Each side of a tracked mower's chassis is an upright 4 mm plate that hangs under a 25 mm wide tube and carries a track beam on its outer face. Design the stiffener that keeps this plate from bending when the mower crosses a 40 degree bank. Heights are from the plate's lower edge: the ground is 120 mm below, the beam's top is at 28 mm and the tube's underside at 121 mm. The tube's inner face stands 21 mm in from the plate's inner face. A 10 mm thick bracket is welded to the stiffener's side at 88 to 98 mm. The mowing deck moves up and down 34 mm in from the plate. One stiffener's share of the side force is 500 N at ground level. Mud and wet grass reach it, and 1,200 are made a year.

The side force acts at the ground, so its moment grows with height and is greatest under the tube. The rib follows that: 12 mm deep at its foot, widening to 25 mm at 80 mm above the plate's lower edge, then straight up to the tube. At 25 mm it still clears the moving deck by 9 mm. Its top stands 4 mm proud of the tube's inner face, which leaves a ledge for the weld.

The section to check is at the beam's top edge, where the rib is 16 mm deep. There 500 N x 0.148 m = 74 N m. With a 60 mm strip of the plate working along, the section modulus is about 0.62 cm³, so the stress is near 120 MPa. S235 is enough.

It is a flat 6 mm laser-cut blank, 117 mm high. It starts 4 mm above the plate's lower edge, and is powder-coated with the chassis.

The model, in CadQuery:

```python
"""Side rib. Stands on the plate's inner face, x = 0; y is the height above the ground, so the plate's lower edge is at y = 120."""

import cadquery as cq

WALL = 4
THICK = 6
SIDE_TOP = 291
SIDE_LOW = 120
RIB_W = 25
RIB_FOOT = 12
RIB_KNEE = 200
CROSS_H = 50
CROSS_LOW = SIDE_TOP - CROSS_H

top = CROSS_LOW

low = SIDE_LOW + WALL
result = (
    cq.Workplane("XY")
    .polyline([(0, low), (RIB_FOOT, low), (RIB_W, RIB_KNEE), (RIB_W, top), (0, top)])
    .close()
    .extrude(THICK)
)
```
